This is the floor member of a free-standing screen stand of about 41 kg, 300 a year, used indoors. Measure from the column's centre, x across and y to the rear. The column's foot has M8 threads at x = -75, 0, 75 and y = ±28. Levellers in rivet nuts of 11 mm, grip 3 to 6, stand at x = ±446, y = -315 and 205. Stiffening tubes are welded on top: two 50 wide along y = ±73 and two 40 wide along x = ±446. A cover hides it all. Its inner edge lies 3 mm inside a mirrored outline through (330, -155), (396, -372), (500, -372), (500, 232), (376, 232) and (320, 122), with generous corner radii. The cover is held from below by 4.2 mm screws at (±170, -125), (±390, -125), (±160, 0) and (±390, 130). A 50 N push, 1.5 m up, must not loosen the column.

The push gives 50 x 1.5 = 75 N m at the foot. Over bolt rows 56 apart that is 1.3 kN, or about 450 N for each of three M8 screws. The tubes carry the bending to within 20 mm of the levellers, so the sheet has to bridge that gap, and another of 20 mm from the column's screws to the cross tubes, and tie everything together. At the column the push gives 1.3 kN x 20 mm = 27 N m. Over the foot's 200 mm of width that makes about 50 N/mm2 in a 4 mm sheet, well below mild steel's yield of 235. Steel 4 mm thick does that, welds well to the tubes and suits the rivet nuts' grip.

The outline follows the cover 3 mm inside its wall, which leaves room for the coat and for scatter in a formed cover. Two windows of 200 x 80 lie between the cross tubes, at x = ±300, where the plate carries little.

Laser cutting gives the lobed outline without a tool. Column screws get 9 mm holes and cover screws 5.5. The levellers' holes are drilled to 11 for the rivet nuts, and masked when the welded base is powder coated.

The model, in OpenSCAD:

```openscad
// Base plate.

$fn = 192;

BASE_HALF = 500;
BASE_FRONT = -372;
BASE_BACK = 232;
WAIST_FRONT = -155;
WAIST_BACK = 122;
LOBE_IN = 392;  // the forward lobes
LOBE_R = 52;
COVER_T = 3;
RIVET_NUT_D = 11;
PLATE_T = 4;
RUNNER_X = 446;
STAND_FEET = [for (s = [-1, 1], y = [-315, 205]) [s * RUNNER_X, y]];
PLATE_WINDOW = [200, 80];
PLATE_WINDOW_X = 300;
PLATE_WINDOW_R = 20;
BLOCKS = [for (s = [-1, 1], p = [[170, -125], [390, -125], [160, 0], [390, 130]]) [s * p[0], p[1]]];
FLANGE_BOLTS = [for (x = [-75, 0, 75], y = [-28, 28]) [x, y]];
CLEARANCE_M5 = 5.5;
CLEARANCE_M8 = 9;

function unit(v) = v / norm(v);

// The arc that rounds corner p, between its neighbours a and b.
function corner_arc(a, p, b, r) =
    let (
        u = unit(a - p),
        v = unit(b - p),
        half = acos(u * v) / 2,
        centre = p + unit(u + v) * r / sin(half),
        start = p + u * r / tan(half) - centre,
        from = atan2(start[1], start[0]),
        sweep = sign(cross(-u, v)) * (180 - 2 * half),
        steps = ceil($fn * abs(sweep) / 360)
    )
    [for (i = [0 : steps]) let (t = from + sweep * i / steps) centre + r * [cos(t), sin(t)]];

// An outline through points [x, y, corner radius].
module rounded_outline(points) {
    n = len(points);
    xy = [for (p = points) [p[0], p[1]]];
    polygon([
        for (i = [0 : n - 1])
            each corner_arc(xy[(i + n - 1) % n], xy[i], xy[(i + 1) % n], points[i][2])
    ]);
}

// The right half of an outline, with its mirror image.
function both_sides(points) = concat(
    points,
    [for (i = [len(points) - 1 : -1 : 0]) [-points[i][0], points[i][1], points[i][2]]]
);

module base_plan(inset = 0) {
    half = [
        [LOBE_IN - 62, WAIST_FRONT, 95],
        [LOBE_IN + 4, BASE_FRONT, LOBE_R],
        [BASE_HALF, BASE_FRONT, LOBE_R],
        [BASE_HALF, BASE_BACK, 42],
        [LOBE_IN - 16, BASE_BACK, 36],
        [LOBE_IN - 72, WAIST_BACK, 110]
    ];
    offset(delta = -inset) rounded_outline(both_sides(half));
}

module holes(points, d) {
    for (p = points) translate(p) circle(d = d);
}

module plate_window() {
    offset(r = PLATE_WINDOW_R)
        square(PLATE_WINDOW - 2 * PLATE_WINDOW_R * [1, 1], center = true);
}

linear_extrude(height = PLATE_T)
    difference() {
        base_plan(COVER_T + 3);
        for (x = [-PLATE_WINDOW_X, PLATE_WINDOW_X]) translate([x, 0]) plate_window();
        holes(STAND_FEET, RIVET_NUT_D);
        holes(FLANGE_BOLTS, CLEARANCE_M8);
        holes(BLOCKS, CLEARANCE_M5);
    }
```
